Here is the robot's last part, the one customers bolt tools to. Its face must follow ISO 9409-1-50-4-M6; take that face as height 0.

The last joint's spigot, Ø76.96, reaches down to 26.2, and its shoulder is at 36.5. It has twelve M3 threads at height 31.8, at every 22.5° except 0, 90, 180 and 270°. At 0° a 3 mm pin sticks out of it by 2.5 mm at height 32.2. A seal ring of bore 83.1 sits round you above 27.7, under a housing of Ø90.

Inside goes a round circuit board, Ø64, on three M3 screws with 2.5 mm spacers, on a 50 mm circle at 90, 210 and 330°. The screw at 330° also clamps the arm's earth lug onto the board. An M8 socket points outward at 0°, axis at 18.7: body Ø10 with a flat 4.5 from its centre, on the side to which its plug's leg points, shoulder Ø12.6, put in from inside onto a seal and held by a Ø13 nut outside. Its plug's leg must point at the tool. Payload 10 kg; splashes; 3,000 a year.

The standard fixes the face: a Ø63 boss, a Ø31.5 recess, four M6 threads and a 6 mm pin hole on 50 mm. I turn it from 6061-T6 bar, so that boss and spigot bore run true to each other.

A room of Ø68 holds the board. Its floor is 12.2 mm thick where the M6 threads go in, so they can be blind, and no water gets through to the board. Under the recess 5.7 mm remain.

The lip round the spigot has twelve countersunk holes, drilled 0.1 mm nearer the tool than the threads, so that tightening pulls the spigot home. A notch takes the pin and lines the holes up.

For the socket I mill a flat outside and a flat-bottomed pocket inside, with 6.9 mm of wall between them. The hole is D-shaped, so its flat clocks the socket and the plug's leg points the right way. Anodising finishes it; the tool face, the joint face, and the M3 thread at 330° with the floor under its spacer stay bare to carry the earth.

CAD program (build123d, mm):

```python
"""Tool flange. z = 0 is the end face of the last joint's housing, 35.2 above the tool face, which lies at TOOL_Z."""

import functools
import math
from dataclasses import dataclass
from typing import NamedTuple
from build123d import *

WRIST_PITCH, TOOL_REACH = 115.7, 92.2
PRESS = 0.02
LEAD_IN = 0.5
POURED = 1.2
PITCH = {2.5: 0.45, 3: 0.5, 4: 0.7, 5: 0.8, 6: 1, 8: 1.25}
CLEARANCE = {3: 3.4, 4: 4.5, 5: 5.5, 6: 6.6, 8: 8.5}
LIP_OVER = 1.3  # the lip reaches this far into the skirt of the last joint's housing
SPIGOT_PAST, DRAW = 1.5, 0.1
DOWEL_D = 3
DOWEL_Z = -3
NOTCH_W = 3.5
VEE_TIP = 2
VEE_H = 2.3
VEE_ANGLE = 12
VEE_PILOT = 4.5
VEE_LAND, VEE_RELIEF = 4, 0.3  # the faces bear only on a land at their rim
BEARING_W = 7
SEAL_W = 4
WAVE_GAP = 0.7
TUBE_HUB_WALL = 3
CARRIER_SPIGOT = 2.5
STAR_T = 2
WASHER_T = 1.6
DISC_SPARE = 0.35
SHIM_T = 0.6
CLIP_CLEAR = 0.5
WIRE_D = {0.75: 1.9, 1.5: 2.4, 2.5: 3, 4: 3.7}  # over the insulation, by mm2: fine-stranded, thin wall, 150 deg C
WIRE_GAP = 0.2
TAIL_STEP = 5.7
BOARD_Z = 25.5
STAR_Z = TAIL_STEP + WASHER_T


class Plug(NamedTuple):
    """A right-angle header with its plug in it. The mouth is at x = 0, and the wires leave along +x."""

    length: float
    width: float
    height: float
    ways: tuple = ()  # y of each pin that goes through the board
    pin_x: float = 0
    pin_d: float = 0
    cup: tuple = (0, 0)  # the solder cups that stand out of the mouth: diameter, length
    travel: float = 0  # to pull the plug


POWER_PLUG = Plug(27, 15.7, 8.4, (3.6, -3.6), -24.5, 2.7, (4.3, 4.5), 7.5)  # XT60: minus, plus
HARNESS_PLUG = Plug(20, 10.2, 5.2, (2.5, -2.5), -18.3, 1.9, (2.4, 2.5), 5.5)  # XT30: plus, minus
MOTOR_PLUG = HARNESS_PLUG._replace(width=13.6, ways=(3.5, 0, -3.5))  # MR30


@dataclass(frozen=True)
class Size:
    """One of the three joint modules. z runs from the housing's output face toward the cap, +x along its branch."""

    name: str
    r: float  # barrel
    branch_r: float
    branch_z: float
    branch_x: float  # the branch's shoulder
    blend: float
    rim: tuple  # above the branch's axis: far side, middle, branch side
    cap_top: float  # above the branch's axis
    cap_edge: float
    cap_wall: float
    cap_screw_r: float
    cap_angles: tuple
    scallop: tuple  # width, depth
    seam: float  # from a shoulder to the next housing
    lip_d: float
    spigot_d: float
    spigot_bore: float
    seam_screws: tuple  # count, thread, length
    vee: tuple  # of a clamped seam: tip radius; the screws from the axis; their heads, and the mouths over them, from the split
    dowel: tuple  # of a clamped seam: diameter of its head, of its shank, length of each, from the axis
    flange_z: float
    flange_t: float
    gear: int  # catalogue size
    gear_d: float
    spline_d: float
    spline_t: float
    cup_d: float
    race_t: float  # outer ring and brim
    gear_screws: tuple  # count, thread, length, circle, first angle
    flange_screws: tuple  # count, thread, length, circle
    o_rings: tuple  # bores: at the brim, at the circular spline
    floor_t: float
    stator: tuple  # outside, bore, stack, end turns, stack above the front bearing
    bearing: tuple  # number, bore, outside
    wave: tuple  # the wave washer: waves, newtons as fitted
    nose_d: float
    rotor_seat_d: float
    tail_d: float
    tail_flat: float
    shaft_bore: float
    washer_d: float
    disc: tuple  # the brake's spring: outside, thickness, free height, newtons as fitted
    clip: tuple  # DIN 471: groove, thickness, lug, back, hole, clear diameter
    pin_r: float  # the brake's pin from the axis
    tube_d: float
    web_d: float
    tube_bearing: tuple  # number, outside
    set_screw_l: float
    carrier_angle: float
    board_r: float
    board_hole_d: float
    posts: tuple  # under the board, besides the one for the earth
    stage: tuple  # the row of power transistors: from the axis, length, width
    lead: tuple  # where the motor's three wires come up
    motor_wire: float  # mm2
    plugs: tuple  # the supply's toward the tube and toward the branch, and the motor's
    outlet: tuple  # the branch's plug: its heading, its mouth along that and to the left of it, and how far its bus plug stands back
    rating: tuple  # N m rated and peak, degrees a second, peak amperes rms

    seat_r = property(lambda s: (s.bearing[2] + PRESS) / 2)  # H7
    lip_r = property(lambda s: s.lip_d / 2)
    neck_r = property(lambda s: s.vee[0] - VEE_H)
    lip_top = property(lambda s: -s.seam / 2 if s.vee else LIP_OVER)  # here the two sides of a seam bear on each other
    lip_end = property(lambda s: s.branch_x + s.seam + s.lip_top)
    cast_lip_r = property(lambda s: (s.vee[0] if s.vee else s.lip_r) + POURED)
    spigot_end = property(lambda s: s.lip_top - VEE_PILOT if s.vee else -s.seam - SPIGOT_PAST)
    head_z = property(lambda s: s.lip_top + s.flange_screws[1] + 0.4 if s.vee else s.flange_under)  # of the flange's screws
    flange_under = property(lambda s: s.flange_z - s.flange_t)
    race_z = property(lambda s: s.flange_z + s.spline_t + 0.5)
    floor_z = property(lambda s: s.race_z + s.race_t)
    wave_z = property(lambda s: s.flange_z + 1)
    wave_top = property(lambda s: s.wave_z + s.spline_t + 9)
    seal_z = property(lambda s: s.floor_z + 1)
    seal_d = property(lambda s: s.bearing[1] + 7)
    front_z = property(lambda s: s.floor_z + 5.5)
    washer_z = property(lambda s: s.front_z - WAVE_GAP)
    stator_r = property(lambda s: s.stator[0] / 2)
    stack_z = property(lambda s: s.front_z + BEARING_W + s.stator[4])
    stator_top = property(lambda s: s.stack_z + s.stator[2] + s.stator[3])
    sleeve_z = property(lambda s: s.stator_top + 1 + CARRIER_SPIGOT)
    rear_z = property(lambda s: s.sleeve_z - CARRIER_SPIGOT)
    shim_z = property(lambda s: STAR_Z + STAR_T + WASHER_T + s.disc[1] + DISC_SPARE)
    clip_z = property(lambda s: s.shim_z + SHIM_T)
    clip_room_r = property(lambda s: s.clip[5] / 2 + CLIP_CLEAR)
    hub_r = property(lambda s: s.tube_d / 2 + TUBE_HUB_WALL)
    tube_seal_w = property(lambda s: SEAL_W if s.tube_d >= 20 else 3)
    boss_r = property(lambda s: s.stator_r + 5.5)
    encoder_r = property(lambda s: s.washer_d / 2)
    board_z = property(lambda s: s.sleeve_z + BOARD_Z)
    screw_z = property(lambda s: -1.13 * s.seam_screws[1])  # the heads just pass the next housing's skirt
    drop_x = property(lambda s: s.stator_r + (9.2 if s.plugs[1] is POWER_PLUG else 7.5))  # the harness runs down here
    lead_d = property(lambda s: WIRE_D[s.motor_wire])
    lead_w = property(lambda s: 3 * s.lead_d + 4 * WIRE_GAP)  # of the notch that takes the three side by side


WRIST = Size(
    "Wrist", r=45, branch_r=44.2, branch_z=57, branch_x=WRIST_PITCH - 57 - 7.5, blend=12,
    rim=(18, 36, 48), cap_top=55.5, cap_edge=7, cap_wall=2.2, cap_screw_r=35, cap_angles=(60, 180, 300), scallop=(7, 6), seam=7.5,
    lip_d=83, spigot_d=77, spigot_bore=68.5, seam_screws=(12, 3, 8), vee=(), dowel=(), flange_z=4.5, flange_t=5,
    gear=20, gear_d=84, spline_d=70, spline_t=7.5, cup_d=49, race_t=19,
    gear_screws=(12, 3, 25, 77.5, 15), flange_screws=(16, 3, 20, 62), o_rings=(71, 56), floor_t=3.5,
    stator=(60, 38, 12, 4, 5), bearing=(6805, 25, 37), wave=(4, 55), nose_d=21, rotor_seat_d=28, tail_d=24, tail_flat=0.6, shaft_bore=17,
    washer_d=30, disc=(29.5, 0.35, 0.95, 90), clip=(22.9, 1.2, 4.4, 3, 2, 33.2), pin_r=23.5,
    tube_d=15, web_d=52, tube_bearing=(6702, 21), set_screw_l=3, carrier_angle=45,
    board_r=37, board_hole_d=14, posts=((27, 18.5), (-27.5, 17), (-18, -27)), stage=(28.5, 24, 5),
    lead=(-24.5, -16.5), motor_wire=0.75, plugs=(HARNESS_PLUG, HARNESS_PLUG, MOTOR_PLUG), outlet=(-21, 21.5, 13.5, 10), rating=(35, 56, 180, 6))
TOOL_Z = WRIST.branch_z - TOOL_REACH
TOOL_BOSS_D, TOOL_BOSS_H, TOOL_RECESS_D, TOOL_CIRCLE, TOOL_PIN_D = 63, 6.5, 31.5, 50, 6
TOOL_ROOM_D = 68
TOOL_FLOOR = -23
TOOL_BOARD_ANGLES = (90, 210, 330)
SOCKET_Z, SOCKET_D, SOCKET_FLAT, SOCKET_SEAT = -16.5, 10, 14, (13, 6)  # the seat inside: its flat length, the width of its pocket
SOCKET_BACK = 32.6
SOCKET_WALL = (34.6, 41.5)
SOCKET_KEY = 4.5
SOCKET_PLAY = 0.1
ON_FLOOR = (Align.CENTER, Align.CENTER, Align.MIN)
UP, DOWN = Vector(0, 0, 1), Vector(0, 0, -1)


def tan(angle):
    return math.tan(math.radians(angle))


def polar(r, angle, z=0.0):
    return Vector(r * math.cos(math.radians(angle)), r * math.sin(math.radians(angle)), z)


def spaced(count, first=0.0):
    return [first + 360 * k / count for k in range(count)]


def steps(corners):
    """A closed outline as (x, y, radius of the arc that ends there: + turning left, 0 a line).
    A corner is (x, y), (x, y, chamfer) or (x, y, 0, fillet)."""
    out = []
    for before, (x, y, *more), after in zip(corners[-1:] + corners[:-1], corners, corners[1:] + corners[:1]):
        leg, radius = (*more, 0, 0)[:2]
        here = Vector(x, y)
        back, on = ((Vector(*p[:2]) - here).normalized() for p in (before, after))
        if radius:
            leg = radius / tan(back.get_angle(on) / 2)
        if leg:
            a, b = here + back * leg, here + on * leg
            out += [(a.X, a.Y, 0), (b.X, b.Y, math.copysign(radius, on.cross(back).Z))]
        else:
            out.append((x, y, 0))
    return out


def outline(corners, plane=Plane.XZ):
    points = steps(corners)
    with BuildSketch(plane) as sketch:
        with BuildLine():
            for a, b in zip(points[-1:] + points, points):
                if b[2]:
                    RadiusArc(a[:2], b[:2], -b[2])
                elif math.dist(a[:2], b[:2]) > 1e-6:
                    Line(a[:2], b[:2])
        make_face()
    return sketch.sketch


def turned(corners):
    with BuildPart() as piece:
        revolve(outline(corners), Axis.Z)
    return piece.part


class Bore(NamedTuple):
    """A drilled hole. With thread, d is the thread's size and thread its depth."""

    at: Vector
    along: Vector
    d: float
    depth: float
    thread: float = 0
    sink: float = 0
    pitch: float = 0
    reamed: bool = False

    core = property(lambda h: round(h.d - (h.pitch or PITCH[h.d]), 2) if h.thread else h.d)


def tapped(at, along, d, thread, pitch=0):
    return Bore(at, along, d, thread + 2 * (pitch or PITCH[d]), thread, pitch=pitch)


@functools.cache
def hole_shape(d, core, depth, thread, sink):
    mouth = [(sink / 2 + 1, -1), (d / 2, (sink - d) / 2)] if sink else [(d / 2, -0.5)]
    threaded = [(d / 2, thread), (core / 2, thread)] if thread else []
    return turned([(0, mouth[0][1]), *mouth, *threaded, (core / 2, depth), (0, depth + 0.3 * core)])


def drill(holes):
    """Cuts the holes from the part that is being built."""
    add([Plane(h.at, z_dir=h.along) * hole_shape(h.d, h.core, h.depth, h.thread, h.sink) for h in holes], mode=Mode.SUBTRACT)


def seam_angles(s):
    """Every 22.5 degrees at this seam, except 0, 90, 180 and 270; the pin stands at 0."""
    return [a for a in spaced(s.seam_screws[0] + 4) if a % 90]


def dowel_hole(s, along, d):
    *_, length, r = s.dowel
    return Bore(Vector(r, 0, s.lip_top), along, d, length + 0.5, reamed=True)


def lip_holes(s):
    if s.vee:
        return [dowel_hole(s, DOWN, s.dowel[0])]
    d, wall = s.seam_screws[1], (s.lip_d - s.spigot_d) / 2
    return [Bore(polar(s.lip_r, a, s.screw_z - DRAW), polar(-1, a), CLEARANCE[d], wall + 1, sink=2.24 * d + 0.3) for a in seam_angles(s)]


def flank(s, r, side):
    """The point of the V's upper (+1) or lower (-1) flank at the radius r."""
    return r, s.lip_top + side * (VEE_TIP + (s.vee[0] - r) * tan(VEE_ANGLE))


def lip_profile(s):
    """From the foot of the bore over the lip's end down to the shoulder."""
    bore = s.spigot_d / 2
    if s.vee:
        land, relief = s.vee[0] - VEE_LAND, s.lip_top - VEE_RELIEF
        return [(bore, s.spigot_end - 1), (bore, relief, LEAD_IN), (land - VEE_RELIEF, relief), (land, s.lip_top), (s.vee[0], s.lip_top, 0.3),
                flank(s, s.vee[0], -1), flank(s, s.neck_r, -1), (s.neck_r, -s.seam)]
    return [(bore, s.spigot_end - 1), (bore, s.lip_top, LEAD_IN), (s.lip_r, s.lip_top, 0.3), (s.lip_r, -s.seam)]


def dowel_notch(s):
    """The spring pin in the spigot slides into this notch and brings the screw holes into line."""
    with BuildPart() as notch:
        with Locations((s.lip_r, 0, DOWEL_Z - DOWEL_D / 2 - 0.5)):
            Box(s.lip_d - s.spigot_d + 2, NOTCH_W, 8, align=ON_FLOOR)
    return notch.part


TOOL_PROFILE = [(0, TOOL_FLOOR), (TOOL_ROOM_D / 2, TOOL_FLOOR), (TOOL_ROOM_D / 2, WRIST.spigot_end - 1, LEAD_IN), *lip_profile(WRIST), (WRIST.r - 0.3, -WRIST.seam, 0.3),
                (WRIST.r - 0.3, TOOL_Z + TOOL_BOSS_H, 2), (TOOL_BOSS_D / 2, TOOL_Z + TOOL_BOSS_H), (TOOL_BOSS_D / 2, TOOL_Z, LEAD_IN),
                (TOOL_RECESS_D / 2, TOOL_Z, LEAD_IN), (TOOL_RECESS_D / 2, TOOL_Z + TOOL_BOSS_H), (0, TOOL_Z + TOOL_BOSS_H)]
TOOL_FACE_HOLES = [*(Bore(polar(TOOL_CIRCLE / 2, a, TOOL_Z), UP, 6, 10.1, 8.5) for a in spaced(4, 45)), Bore(polar(TOOL_CIRCLE / 2, 0, TOOL_Z), UP, TOOL_PIN_D, 7.5, reamed=True)]
TOOL_BOARD_HOLES = [tapped(polar(TOOL_CIRCLE / 2, a, TOOL_FLOOR), DOWN, 3, 7) for a in TOOL_BOARD_ANGLES]
SOCKET_PLANE = Plane((SOCKET_WALL[1], 0, SOCKET_Z), x_dir=(0, 1, 0), z_dir=(1, 0, 0))


def socket_hole():
    """A D-hole. Its flat clocks the socket's own flat within 3 degrees, so that the plug's leg points at the tool."""
    with BuildSketch() as hole:
        Circle((SOCKET_D + SOCKET_PLAY) / 2)
        with Locations((0, -SOCKET_KEY - SOCKET_PLAY / 2)):
            Rectangle(SOCKET_D, SOCKET_D, align=(Align.CENTER, Align.MAX), mode=Mode.SUBTRACT)
    return hole.sketch


with BuildPart() as flange:
    revolve(outline(TOOL_PROFILE), Axis.Z)
    add(dowel_notch(WRIST), mode=Mode.SUBTRACT)
    with Locations(SOCKET_PLANE.origin):
        Box(5, WRIST.r, SOCKET_FLAT, align=(Align.MIN, Align.CENTER, Align.CENTER), mode=Mode.SUBTRACT)
    with BuildSketch(Plane((SOCKET_WALL[0] - SOCKET_SEAT[1] / 2, 0, TOOL_FLOOR))):
        SlotCenterToCenter(*SOCKET_SEAT, rotation=90)
    extrude(amount=-TOOL_FLOOR, mode=Mode.SUBTRACT)
    extrude(SOCKET_PLANE * socket_hole(), SOCKET_BACK - SOCKET_WALL[1], mode=Mode.SUBTRACT)
    drill([*TOOL_FACE_HOLES, *TOOL_BOARD_HOLES, *lip_holes(WRIST)])

result = flange.part
```
